An overhung crank shaft needs support in front of its worm reducer. The reducer's face has a spigot 80 mm in diameter and 4 mm high, and four M8 threads on a 95 mm circle. Two ball bearings, 62 mm outside and 17 wide, sit 25 mm apart, the front one starting 65 mm ahead of that face. The link pushes with 1,025 N, 100,000 times a test, and with 1,960 N in a slow press, at 147 mm ahead of the face; the front bearing sees 3.2 times that. The reducer's hub already fixes the shaft endways. Rotating screw heads pass 73 mm ahead of the face. Forty are needed yearly.

Since the hub locates the shaft, a shoulder here would fight it. I bore the 62 mm seat straight through, so both outer rings can float endways. That also lets the bearing seat and the 80.05 mm pilot be bored in one chucking, which keeps them concentric.

The part is 68 mm long. It covers the front bearing with a 3 mm lip and stays 5 mm short of the rotating heads. The pilot is 5 mm deep for the 4 mm spigot, so the flange seats on the face and not on the spigot.

Outside, a 78 mm barrel leaves an 8 mm wall. At the flange the slow press gives 1,960 N x 137 mm = 269 N m, and over 28,000 mm³ that is 10 MPa in the barrel. The weak spot is the flange's root: the pilot is wider than the barrel, so only 5 mm of metal joins barrel and flange. There the moment pulls with up to 269,000 / (3.14 x 39²) = 56 N per mm of rim, 8.5 mm inside the screws' circle, which bends the root to about 6 x 56 x 8.5 / 5² = 114 MPa. 6061-T6 yields at about 275 MPa. In the test the root swings between 0 and 60 MPa, or 30 MPa about its mean, a third of the alloy's fatigue strength of some 95 MPa, so it holds with room for the sharp corner. The flange is 115 mm across and 10 thick. Its 9 mm holes and the pilot's 0.05 mm of play let the cartridge settle on the shaft before the M8 screws are tightened.

The part in build123d (millimetres):

```python
"""Bearing cartridge. Bored right through: both outer rings float, and the reducer's hub alone locates the shaft along its axis. Its screws are tightened once the shaft is in the hub. z = 0 is the front end, 68 mm ahead of the reducer's face, and z points toward the reducer."""

import math
from build123d import *

BIG_SERVO = dict(side=100, flange=10, pcd=115, m=8, pilot=95, shaft=19, key=6, out=40, corner=29)
CRANK_GEAR = dict(centres=63, half=72, past=39, thick=51, spigot=80, step=4, face=90, bore=25, key=8, hub=45, worm=17, pcd=95, m=8, ratio=20, motor=BIG_SERVO)
GEAR_Y = 130
CRANK_BEARING, CRANK_BEARING_W, BEARING_GAP, HUB_RING_T = 62, 17, 25, 2  # bearings 6305: the front one takes 3.2 times the link's force
CARTRIDGE_D, CARTRIDGE_FLANGE, CARTRIDGE_FLANGE_T, CARTRIDGE_LIP = 78, 115, 10, 3
GEAR_FACE = GEAR_Y - CRANK_GEAR["thick"]
HUB_FRONT = GEAR_FACE - CRANK_GEAR["step"]
BEARING_Y = HUB_FRONT - HUB_RING_T - 2 * CRANK_BEARING_W - BEARING_GAP
CLEAR = {3: 3.4, 4: 4.5, 5: 5.5, 6: 6.6, 8: 9, 10: 11, 12: 13.5}
LEAD_IN = 0.5
RIGHT = (1, 0, 0)
REAR = (0, 1, 0)
UP = (0, 0, 1)
HIGH = (Align.CENTER, Align.CENTER, Align.MAX)


def spot(x, y, z, way=UP, across=None):
    """A place whose z points that way and whose x points across."""
    return Location(Plane((x, y, z), across or (REAR if abs(way[0]) == 1 else RIGHT), way))


def on(z, points, way=UP):
    return [spot(x, y, z, way) for x, y in points]


def ring(pcd, at=(0, 0), angles=(45, 135, 225, 315)):
    return [(at[0] + pcd / 2 * math.cos(math.radians(a)), at[1] + pcd / 2 * math.sin(math.radians(a))) for a in angles]


def drill(spots, d, depth):
    with Locations(*spots):
        Cylinder(d / 2, depth, align=HIGH, mode=Mode.SUBTRACT)


def outline(points, radius=0, plane=Plane.XY):
    with BuildSketch(plane) as sketch:
        Polygon(*points, align=None)
        if radius:
            fillet(sketch.vertices(), radius)
    return sketch.sketch


def turned(profile):
    """Revolves (diameter, z) corners about z."""
    revolve(outline([(d / 2, z) for d, z in profile], plane=Plane.XZ), Axis.Z)


PILOT_PLAY = 0.05


def cartridge_profile():
    length, pilot = GEAR_FACE - BEARING_Y + CARTRIDGE_LIP, CRANK_GEAR["spigot"] + PILOT_PLAY
    step, flange = length - CRANK_GEAR["step"] - 1, length - CARTRIDGE_FLANGE_T
    return [(CRANK_BEARING + 1, 0), (CARTRIDGE_D - 1, 0), (CARTRIDGE_D, LEAD_IN), (CARTRIDGE_D, flange), (CARTRIDGE_FLANGE - 1, flange), (CARTRIDGE_FLANGE, flange + LEAD_IN),
            (CARTRIDGE_FLANGE, length - LEAD_IN), (CARTRIDGE_FLANGE - 1, length), (pilot + 1, length), (pilot, length - LEAD_IN), (pilot, step),
            (CRANK_BEARING + 1, step), (CRANK_BEARING, step - LEAD_IN), (CRANK_BEARING, LEAD_IN)]


with BuildPart() as cartridge:
    turned(cartridge_profile())
    drill(on(GEAR_FACE - BEARING_Y + CARTRIDGE_LIP, ring(CRANK_GEAR["pcd"])), CLEAR[8], CARTRIDGE_FLANGE_T)

result = cartridge.part
```
